- Holds one hexacopter arm between the hub's two plates. The arm must come out with the hub still bolted together.
- Datum: hub axis, at the height of the arm's axis; radii run along the arm.
- Plates: inner faces at ±16 mm, edge at radius 130. Both have M3 holes at radii 87.5 and 126, 15.5 mm either side of the arm. At radius 106 the lower plate has 4.5 mm holes 16 mm to either side, the upper one to the left only. Over the arm's axis at radius 122 the lower plate has a 3.4 mm hole, the upper one a 2.6 mm hole.
- Arm: tube 25 mm outside, 23 mm inside, from radius 83.5 outward, with a vertical 3.1 mm hole at radius 122. An M3 screw from below locates it there. Motor leads leave its inner end.
- Side covers seat on one flank or both, depending on the arm, 20 mm from its axis, with 2.9 mm thread-forming screws at radius 122, heights ±6.5, reaching 6.5 mm in.
- Load: 35 N upwards at radius 325.
- 600 a year.

Bolts that only tie the plates could stay tight during an arm change; bolts that pinch the tube can't. The block is therefore slit on its left flank only, 1.2 mm wide and from end to end. The two bolts there clamp the tube, and the other two keep the hub together.

The rows are 38.5 mm apart, so thrust asks at most 35 x 237.5 / 38.5 = 216 N of the outer pair, against about 500 N of preload in each M3.

It is moulded in PA6-GF30, since 600 a year carry a mould with slides. Eight pockets under the plates leave walls of 2.2 mm. The seat is then bored to 25 H7, because play in it would draw the plates together.

A 2 mm shoulder with a 22 mm bore stops the tube and keeps the leads off its edge. Three 4.2 mm spigots place the block. A thin nut pressed in from below takes the locating screw, and a 2.6 mm sight hole above shows the tube's hole.

The part in CadQuery (millimetres):

```python
"""Root block. A slit clamp between the plates, about the hub's axis at the height of the tube.

The two bolts on its solid flank tie the plates together; the two across its slit also pinch the tube."""

import math
import cadquery as cq

HUB_GAP = 32
M3_CLEAR = 3.4
M3_SNUG = 3.1  # where a screw sets the twist of an arm
TAPPING_D = 2.9
LOBE_R = 130  # face through which an arm leaves
RING_R = 106
RING_T = 16
TUBE_D = 25
TUBE_END_PLAY = 0.5  # to each shoulder, so that the cross holes line up whatever length the saw leaves
BLOCK_BORE = TUBE_D  # bored H7, since play here draws the plates together; the slit springs open for a thick tube
BORE_STOCK, BORE_DRAFT = 0.25, 0.6  # a side, at the mouth of the moulded bore, and its taper in degrees
LEAD_IN = 0.4
DRAFT = 1  # of the moulded pieces, away from the height of the tube axis
SLOPE = math.tan(math.radians(DRAFT))
BLOCK_W = 40
BLOCK_SLIT = 1.2  # on the left flank only; the bolts close it by up to 0.7
BOLT_PITCH = 31
OUTER_BOLT_R, INNER_BOLT_R = 126, 87.5
LOCATING_R, SIGHT_HOLE = 122, 2.6  # a key through the sight hole finds the tube's hole for the locating screw below
BLOCK_MOUTH = 1  # lead-in for the tube
SHOULDER_T, SHOULDER_BORE = 2, 22  # stops the tube, and keeps the motor leads off its edge
SPIGOT_D, SPIGOT_H, SPIGOT_TIP = 4.2, 1.2, 0.9  # pilots in both plates
THIN_POCKET_AF, THIN_POCKET_DEPTH = 5.45, 1.9  # grips the locating screw's nut
BLOCK_WALL, BLOCK_SPINE, BLOCK_WEB = 2.2, 10, 3  # what the pockets under both plates leave
BOLT_BOSS, PILOT_BOSS, POCKET_CORNER = 7, 5, 1
WALL_FLANGE_L = 16
WALL_SCREW_R, WALL_SCREW_Z = LOBE_R - WALL_FLANGE_L / 2, 6.5
WALL_PILOT, WALL_PILOT_DEPTH = 2.3, 7.2
TUBE_STOP = -24
CROSS_X = -63
TUBE_HOLE_X = TUBE_STOP - TUBE_END_PLAY - CROSS_X  # from either end, so that the tube fits both ways round
TUBE_START_R = LOCATING_R - TUBE_HOLE_X
SHOULDER_R = TUBE_START_R - TUBE_END_PLAY
BLOCK_BACK = SHOULDER_R - SHOULDER_T


def rounded_outline(corners, radius):
    """A polygon whose corners (x, y) are rounded."""
    return cq.Sketch().polygon(corners + corners[:1]).vertices().fillet(radius)


def bore_radii(bore, length, lead_in, moulded):
    """A tube socket's radii at mouth and shoulder, and its lead-in: as bored, or as it leaves the mould."""
    stock = BORE_STOCK if moulded else 0
    taper = length * math.tan(math.radians(BORE_DRAFT)) if moulded else 0
    return bore / 2 - stock, bore / 2 - stock - taper, lead_in + stock


def block_pockets():
    """Eight pockets, which the plates cover, leave walls round tube, bolts and screws, a spine and a cross rib."""
    flank, boss_y, spine = BLOCK_W / 2 - BLOCK_WALL, (BOLT_PITCH - BOLT_BOSS) / 2, BLOCK_SPINE / 2
    outlines = [
        rounded_outline([(rib, spine), (rib, flank), (boss, flank), (boss, boss_y), (end, boss_y), (end, spine)][::way], POCKET_CORNER)
        for end, boss, rib, way in (
            (BLOCK_BACK + BLOCK_WALL, INNER_BOLT_R + BOLT_BOSS / 2, RING_R - SPIGOT_D / 2, 1),
            (LOBE_R - BLOCK_WALL, WALL_SCREW_R - PILOT_BOSS / 2, RING_R + SPIGOT_D / 2, -1),
        )
    ]
    return (
        cq.Workplane("XY", origin=(0, 0, -HUB_GAP / 2))
        .placeSketch(*outlines)
        .extrude((HUB_GAP - BLOCK_WEB) / 2, taper=DRAFT)
        .cut(cq.Workplane("YZ").circle(BLOCK_BORE / 2 + BLOCK_WALL).extrude(LOBE_R))
        .mirror("XZ", union=True)
        .mirror("XY", union=True)
    )


def block_way(moulded):
    """The tube's socket with its shoulder."""
    mouth, bottom, lead_in = bore_radii(BLOCK_BORE, LOBE_R - SHOULDER_R, BLOCK_MOUTH, moulded)
    return (
        cq.Workplane("XY")
        .polyline([(BLOCK_BACK, 0), (LOBE_R, 0), (LOBE_R, mouth + lead_in), (LOBE_R - lead_in, mouth), (SHOULDER_R, bottom),
                   (SHOULDER_R, SHOULDER_BORE / 2), (BLOCK_BACK, SHOULDER_BORE / 2)])
        .close()
        .revolve(360, (0, 0, 0), (1, 0, 0))
    )


moulded = False

half = HUB_GAP / 2
top = cq.Workplane(cq.Plane((0, 0, half), (1, 0, 0), (0, 0, 1)))
bottom = cq.Workplane(cq.Plane((0, 0, -half), (1, 0, 0), (0, 0, -1)))
pockets, way = block_pockets(), block_way(moulded)
bolt_mouth = M3_CLEAR / 2 + half * math.tan(math.radians(BORE_DRAFT))
block = (
    cq.Workplane("XZ")
    .polyline([(BLOCK_BACK, 0), (BLOCK_BACK + half * SLOPE, -half), (LOBE_R, -half), (LOBE_R, half), (BLOCK_BACK + half * SLOPE, half)])
    .close()
    .extrude(BLOCK_W / 2, both=True)
    .edges("|Z")
    .chamfer(LEAD_IN)
    .cut(pockets)
)

# spigots: one in the top plate's ringed hole, two in the bottom plate
spigot = cq.Workplane("XY").circle(SPIGOT_D / 2).extrude(SPIGOT_H).faces(">Z").edges().chamfer(SPIGOT_TIP).val()
for face, points in ((top, [(RING_R, RING_T)]), (bottom, [(RING_R, RING_T), (RING_R, -RING_T)])):
    block = block.union(face.pushPoints(points).eachpoint(lambda loc: spigot.moved(loc), True))

# tube socket and slit
block = block.cut(way)
block = block.cut(cq.Workplane("XY").box(LOBE_R, BLOCK_W, BLOCK_SLIT, centered=(False, False, True)))

# four bolts, in holes that narrow from both faces
bolts = [(r, s * BOLT_PITCH / 2) for r in (INNER_BOLT_R, OUTER_BOLT_R) for s in (-1, 1)]
bolt_hole = cq.Solid.makeCone(bolt_mouth, M3_CLEAR / 2, half, cq.Vector(0, 0, 0), cq.Vector(0, 0, -1))
for face in (top, bottom):
    block = block.cut(face.pushPoints(bolts).eachpoint(lambda loc: bolt_hole.moved(loc), True))

# sight hole above, locating screw and its nut below
block = block.copyWorkplane(top).pushPoints([(LOCATING_R, 0)]).hole(SIGHT_HOLE, half)
block = block.copyWorkplane(bottom).pushPoints([(LOCATING_R, 0)]).hole(M3_SNUG, half)
block = (
    block.copyWorkplane(bottom)
    .pushPoints([(LOCATING_R, 0)])
    .polygon(6, THIN_POCKET_AF / math.cos(math.radians(30)))
    .cutBlind(-THIN_POCKET_DEPTH)
)

# pilot holes for a side wall on either flank
for s in (-1, 1):
    flank = cq.Workplane(cq.Plane((WALL_SCREW_R, s * BLOCK_W / 2, 0), (1, 0, 0), (0, s, 0)))
    block = (
        block.copyWorkplane(flank)
        .pushPoints([(0, -WALL_SCREW_Z), (0, WALL_SCREW_Z)])
        .cskHole(WALL_PILOT, TAPPING_D, 90, WALL_PILOT_DEPTH)
    )

result = block
```
